At a trunking joint, the next length's earth bar drops from above between two of these plates, and one bolt through the joint then clamps them onto it.

From the bolt's axis: the incoming bar is 7 mm thick, 30 high with 1.5 mm corners, centred in height, and ends 10 mm short of the axis. We want at least 30 mm of overlap. On the other side a spacer, also 7 thick, has two 4 mm pins at 23 mm, 9 above and below the axis. A third 4 mm pin, from the clamping plate, comes at 23 mm on the axis. At 40 mm each plate is welded end to end to a pack of copper leaves, 3 thick and 30 high. An insulating collar of 17.6 mm surrounds the bolt. 

The pair carries an earth fault of 9.6 kA for 1 s. The bar may arrive 2 mm off to either side. 20,000 a year.

The plate has to catch a bar that arrives slightly off, then press flat on it. Both come from one section: copper strip 34 x 3 mm with its long edges bevelled 2 mm deep over 3.5 mm. A pair opens to 7 + 2 + 2 = 11 mm at the top. The bevels start 13.5 mm from the axis, just where the bar's rounded corners begin, so they cost no contact area.

Both edges are bevelled, so the same piece can be turned over for the other side of the bar.

It is sawn 82 mm long, from the weld at 40 mm to 42 mm beyond the bolt, which gives 32 mm of overlap. An 18 mm hole clears the collar, and three of 4.5 mm take the pins. Beside the large hole 41 mm² remain: 4,800 / 41 = 117 A/mm² for one second, over a short neck.

Copper matches the leaves that it is welded to, and tin keeps its contact face from oxidising.

The part in FreeCAD (millimetres):

```python
"""Earth contact plate."""

import FreeCAD as App
import Part
from FreeCAD import Vector

M4_CLEAR = 4.5
BAR_SHORT = 10
CONTACT_L, CONTACT_H, CONTACT_T, CONTACT_HOLE = 82, 34, 3, 18
CONTACT_WELD, CONTACT_BEVEL = 40, (2, 3.5)  # from the bolt to the expansion pack; the lead-in for the next length's bar
SPACER_L, SPACER_PIN_Y = 26, 9  # it balances the next length's bar across the bolt
SPACER_X = BAR_SHORT + SPACER_L / 2
SPACER_PINS = [(SPACER_X, -SPACER_PIN_Y), (SPACER_X, SPACER_PIN_Y)]


def mirrored(half):
    return [(-y, z) for y, z in reversed(half)] + list(half)


CONTACT_SECTION = mirrored([(CONTACT_H / 2 - CONTACT_BEVEL[1], CONTACT_T / 2), (CONTACT_H / 2, CONTACT_T / 2 - CONTACT_BEVEL[0]), (CONTACT_H / 2, -CONTACT_T / 2)])
CONTACT_HOLES = [(0, 0, CONTACT_HOLE), *[(x, y, M4_CLEAR) for x, y in (*SPACER_PINS, (SPACER_X, 0))]]

points = [Vector(CONTACT_WELD, y, z) for y, z in CONTACT_SECTION]
plate = Part.Face(Part.makePolygon(points + points[:1])).extrude(Vector(-CONTACT_L, 0, 0))
holes = [Part.makeCylinder(d / 2, 2 * CONTACT_T, Vector(x, y, -CONTACT_T)) for x, y, d in CONTACT_HOLES]

result = plate.cut(holes)
Part.show(result)
```
